Job: a see-through door over a filament spool bay in the back of a printer, opened with one finger at about 5 N.

Dimensions run from the centre of the bay's opening, x toward the door's free side. The opening is 218 mm square. Two butt hinges have their pin at x = −116 mm, with knuckles of 2.1 mm radius, and are centred at y = ±75 mm. Each moving leaf is 1 mm thick, lies between wall and door, and has two M3 holes 7 mm from the pin and 13 mm above and below its centre. On the free side a steel ear of 21 mm radius, centred at x = 116 mm, y = 0, reaches into the opening. A bought magnet, 10 mm across and 3 mm thick, is to grip it through a 1 mm pad, which is glued to the magnet and keeps it off the steel, so that a finger can open the door.

Other fittings begin just over 120 mm above and below the centre. The bay is warm and dry. Quantity: 800 a year, two per printer.

The user wants to see how much filament is left, so the door is clear: 3 mm acrylic, laser-cut in one pass. That thickness also lets the 3 mm magnet sit flush in a plain through hole of 10.1 mm.

The door is 227 × 230 mm. It laps the opening by 4.5 mm at the sides and 6 mm above and below. Its hinge edge, at x = −113.5 mm, clears the knuckles by 0.4 mm. The four hinge holes follow the leaves, at x = −109 mm; each leaves 2.8 mm of acrylic to the edge, the thinnest place, which a 5 N pull allows.

The magnet sits at x = 105 mm, fully over the ear and the wall beside it. The corners have 16 mm radii, since they swing out at hand height. A further 3.4 mm hole lies at x = 76 mm.

The part in build123d (millimetres):

```python
"""Spool door. Its hinges are at -x, its magnet at +x."""

from build123d import *

PANE = 3
CLEAR = {2: 2.4, 3: 3.4, 4: 4.5, 5: 5.5}
MAGNET_D = 10
SIDES = (-1, 1)  # below and above a hinge's centre
BAY_Y = 135
BAY_Z = 305
BAY_DOOR = (227, 230)
BAY_DOOR_R = 16
BAY_MAGNET_Y = 240
BAY_PIN_HOLE_Y = 211
HINGE_HOLE_X = 7
HINGE_HOLE_Y = 13
BAY_HINGE_Y, BAY_HINGE_Z = 19, (BAY_Z - 75, BAY_Z + 75)
CUT = Mode.SUBTRACT


def holes(points, d):
    """Round holes in a sketch."""
    with Locations(*points):
        Circle(d / 2, mode=CUT)


with BuildPart() as door:
    with BuildSketch():
        RectangleRounded(*BAY_DOOR, BAY_DOOR_R)
        holes([(BAY_HINGE_Y + HINGE_HOLE_X - BAY_Y, z - BAY_Z + j * HINGE_HOLE_Y) for z in BAY_HINGE_Z for j in SIDES], CLEAR[3])
        holes([(BAY_MAGNET_Y - BAY_Y, 0)], MAGNET_D + 0.1)
        holes([(BAY_PIN_HOLE_Y - BAY_Y, 0)], CLEAR[3])
    extrude(amount=PANE)

result = door.part
```
